A museum touchscreen needs a white surround that hides the edges of its monitor and leaves no sharp outer edge for visitors. The monitor measures 226 × 172 × 16 mm, has corners rounded to a radius of 5 mm and a centred picture of 211.2 × 158.4 mm, and lies with its back on a steel deck 232 mm wide, tilted 33°. Two M4 threads, 8 mm deep, in the monitor's upper edge at 70 mm to each side of the middle and 8 mm above its back are the only fixing points. Nothing may press on the touch glass; 20 are made a year.

The surround is a frame milled from 20 mm white acrylic, coloured through, so wear doesn't show. Milling from the back makes pocket and window in one clamping; the part is then turned over to round the outer front edge by 3 mm.

Outside it is 252 × 204 mm, so it overhangs the deck by 10 mm at each side. Fingers reach its outer back edge there, and would find it sharp if only the front were rounded. So the back edge is rounded too, by 1 mm all round, in the first clamping. The pocket is 227 × 173 mm, 1 mm larger than the monitor each way. It is shifted down by 0.5 mm, so its upper wall lies against the monitor and the screws can't bend it.

The pocket is 16.5 mm deep, which keeps the 3.5 mm lip half a millimetre off the glass. The window of 213 × 160 mm clears the picture by 0.8 mm or more.

The upper wall is 16 mm thick. An M4 × 20 screw through its 4.5 mm holes reaches 4 mm into the monitor's thread. The front face has no screws; their button heads stand 2.2 mm proud of the upper edge.

The model, in build123d:

```python
"""Bezel."""

from build123d import *

BEZEL, BEZEL_CORNER, BEZEL_EDGE, SCREEN_WINDOW, SCREEN_CORNER = (252, 204, 20), 10, 3, (213, 160), 4  # the window clears the 211.2 x 158.4 of a 10.4 inch panel
BEZEL_BACK_EDGE = 1  # fingers reach it where the bezel overhangs the deck
MONITOR = (226, 172, 16)
MONITOR_SCREW_X = 70
CLEAR = {2: 2.4, 2.5: 2.9, 3: 3.4, 4: 4.5, 5: 5.5, 8: 9}  # clearance holes
FRONT = Plane((0, 0, 0), x_dir=(1, 0, 0), z_dir=(0, -1, 0))  # sketches in x and z; its normal is -y


def grid(dx, dy, at=(0, 0)):
    return sorted({(at[0] + i * dx / 2, at[1] + j * dy / 2) for i in (-1, 1) for j in (-1, 1)})


def rounds(points, d):
    with BuildSketch() as s:
        with Locations(*points):
            Circle(d / 2)
    return s.sketch


def boxes(points, w, h, r=0, turn=0):
    with BuildSketch() as s:
        with Locations(*points):
            RectangleRounded(w, h, r, rotation=turn) if r else Rectangle(w, h, rotation=turn)
    return s.sketch


def grow(plane, sketch, start, end, mode=Mode.ADD):
    """Extrudes the sketch from start to end along the plane's normal."""
    extrude(plane.offset(start) * sketch, amount=end - start, dir=plane.z_dir, mode=mode)


def cut(plane, sketch, start=-1300, end=1300):
    grow(plane, sketch, start, end, Mode.SUBTRACT)


BEZEL_POCKET, BEZEL_POCKET_AT, BEZEL_DEPTH = (MONITOR[0] + 1, MONITOR[1] + 1, 4.5), (0, -0.5), MONITOR[2] + 0.5  # the lip stays off the touch glass

with BuildPart() as p:
    grow(Plane.XY, boxes([(0, 0)], *BEZEL[:2], BEZEL_CORNER), 0, BEZEL[2])
    fillet(p.edges().group_by(Axis.Z)[-1], BEZEL_EDGE)
    fillet(p.edges().group_by(Axis.Z)[0], BEZEL_BACK_EDGE)
    cut(Plane.XY, boxes([BEZEL_POCKET_AT], *BEZEL_POCKET), 0, BEZEL_DEPTH)
    cut(Plane.XY, boxes([(0, 0)], *SCREEN_WINDOW, SCREEN_CORNER))
    cut(FRONT, rounds(grid(2 * MONITOR_SCREW_X, 0, (0, MONITOR[2] / 2)), CLEAR[4]), -200, 0)

result = p.part
```
